Cover for the battery bay under a toy quadcopter, opened for every charge. 200,000 a year.

Datum: aircraft centre on the belly's flat outer face, z up, mm.

- Belly: ABS, 0.8 thick, bounded by x, y = ±28 and by arcs of radius 37.6 about (±42.6, ±42.6). The floor is 11 below.
- Opening to cover: 26 x 38, reaching x = 20 over 28 of its length, with a notch to y = 22.6 at x = 3.4.
- Slots through the belly, 3.4 in x by 3.5 in y, starting at x = -17.45 (y = -10.4, 0.2, 10.4), x = -2.85 (y = ±21.9) and x = 22.25 (y = 6).
- Holes 1.5 across at (7, ±21).
- M2 thread at (22.9, -6.8). Its screw has a 4 mm head, then a waist 1.45 across and 3.6 long, then 2.4 of thread.
- Opening needs a tool; the undone screw must stay on the cover.
- A fingernail prises with 30 N at (-17.3, 5).

One screw alone would let a fingernail lift the far edge, so six hooks hold the plate and the screw stops it sliding. All of it is one ABS moulding, 1.1 mm thick.

The hooks reach through the slots and 1.15 mm over the belly's floor; their uneven places allow one way round. Three stand at the plate's edge, and the other three over windows through which the tool forms their undersides. The prising load falls between two edge hooks, about 16 N on the nearer. Its post, 3.2 x 1.5 mm, sees about 24 MPa, which ABS bears.

Two pips 0.55 mm high click into the round holes and hold the plate while the screw is started. Round the screw is a cup with a 1.65 mm hole: the waist runs free in it and the M2 thread cannot fall back through. Three low ridges give the thumb a grip for sliding.

The model, in CadQuery:

```python
"""Battery hatch."""

from math import radians, tan
import cadquery as cq

WALL = 0.8  # of the belly
DRAFT = 1.0  # degrees, on walls
PLAY = 0.15  # between loose mouldings
LEAD_IN = 0.3
SPAN = 170
RING_R = 42.4
ARM = SPAN / 2 - RING_R  # x and y of a rotor axis
HATCH_X0, HATCH_X1, HATCH_L, HATCH_R, HATCH_T = -17.3, 25.5, 50.5, 37.9, 1.1
HOOK_W, HOOK_TOE, HOOK_POST, HOOK_ROOT, HOOK_GAP = 3.2, 1.3, 1.5, 0.3, 0.2
EDGE_HOOKS = [(HATCH_X0, y) for y in (-10.4, 0.2, 10.4)]
INNER_HOOKS = [(-2.7, 21.9), (-2.7, -21.9), (22.4, 6)]
PIP_D, PIP_H = 0.35, 0.55  # two pips click into the belly's round holes
HATCH_SCREW = (22.9, -6.8)
CAPTIVE_L = 6
CAPTIVE_THREAD = 2.4
KEEPER_D, KEEPER_ROOM_D, KEEPER_HOLE, KEEPER_FLOOR = 4.2, 2.4, 1.65, 1  # the cup on the hatch that keeps the undone screw
KEEPER_H = CAPTIVE_L - CAPTIVE_THREAD
BOARD_SCREWS, BOARD_PEGS = [(7, 21), (-7, -21)], [(-7, 21), (7, -21)]


def lean(height, angle=DRAFT):
    return height * tan(radians(angle))


def pin(places, d, root, tip, draft=DRAFT):
    """A drafted boss, or the hole that a drafted pin leaves, at the given places; d is its size at the tip."""
    high = abs(tip - root)
    cone = cq.Solid.makeCone(
        d / 2 + lean(high, draft), d / 2, high,
        cq.Vector(0, 0, root), cq.Vector(0, 0, 1 if tip > root else -1),
    )
    return cq.Workplane("XY").pushPoints(places).eachpoint(lambda loc: cone.moved(loc))


def hook_windows():
    """The windows under the inner hooks, up to the hooks' toes."""
    high = HATCH_T + WALL + HOOK_GAP + 0.3
    return (
        cq.Workplane("XY", origin=(0, 0, -HATCH_T))
        .pushPoints([(x - HOOK_TOE / 2 - 0.05, y) for x, y in INNER_HOOKS])
        .rect(HOOK_TOE - 0.04 + 2 * lean(high, 3), HOOK_W + 0.1 + 2 * lean(high, 3))
        .extrude(high, taper=3)
    )


def hook():
    """Its toe points to -x and lies on the belly's floor."""
    catch = WALL + HOOK_GAP
    top = catch + HATCH_T
    return (
        cq.Workplane("XZ", origin=(0, HOOK_W / 2, 0))
        .polyline([
            (0, 0), (HOOK_POST + HOOK_ROOT, 0), (HOOK_POST, HOOK_ROOT), (HOOK_POST - lean(top), top),
            (-HOOK_TOE, top), (-HOOK_TOE, catch + 0.25), (0.5 - HOOK_TOE, catch), (0, catch)])
        .close()
        .extrude(HOOK_W)
        .edges(cq.selectors.NearestToPointSelector((0, 0, catch)))
        .fillet(PLAY)
    )


def make_battery_hatch():
    """Its origin lies in the face that bears on the belly. With its screw undone it slides toward +x, off its pips and hooks"""
    rotors = (
        cq.Workplane("XY")
        .rect(2 * ARM, 2 * ARM, forConstruction=True)
        .vertices()
        .circle(HATCH_R)
        .extrude(-HATCH_T)
    )
    part = (
        cq.Workplane("XY")
        .center((HATCH_X0 + HATCH_X1) / 2, 0)
        .rect(HATCH_X1 - HATCH_X0, HATCH_L)
        .extrude(-HATCH_T)
        .cut(rotors)
        .edges("|Z")
        .fillet(1.5)
        .faces("<Z")
        .edges()
        .chamfer(LEAD_IN)
    )

    # six hooks, which fit one way round only; the inner ones stand over the windows that let the mould form them
    part = part.cut(hook_windows())
    catch = hook().val()
    part = part.union(
        cq.Workplane("XY").pushPoints(EDGE_HOOKS + INNER_HOOKS).eachpoint(lambda loc: catch.moved(loc))
    )

    # pips
    part = part.union(pin([(x, y) for x, y in BOARD_SCREWS + BOARD_PEGS if x > 0], PIP_D, 0, PIP_H, draft=45))

    # thumb ridges
    ridges = (
        cq.Workplane("YX", origin=(-7, 0, -HATCH_T))
        .rarray(1, 2.5, 1, 3)
        .rect(14 + 2 * lean(0.3, 30), 0.6 + 2 * lean(0.3, 30))
        .extrude(0.3, taper=30)
    )
    part = part.union(ridges)

    # the keeper: the screw's waist runs in its hole, and the undone thread parks in its room
    return (
        part
        .union(pin([HATCH_SCREW], KEEPER_D, -HATCH_T / 2, -KEEPER_H, draft=2))
        .cut(pin([HATCH_SCREW], KEEPER_ROOM_D, 0, KEEPER_FLOOR - KEEPER_H))
        .cut(cq.Workplane("XY").center(*HATCH_SCREW).circle(KEEPER_HOLE / 2).extrude(-KEEPER_H))
    )


result = make_battery_hatch()
```
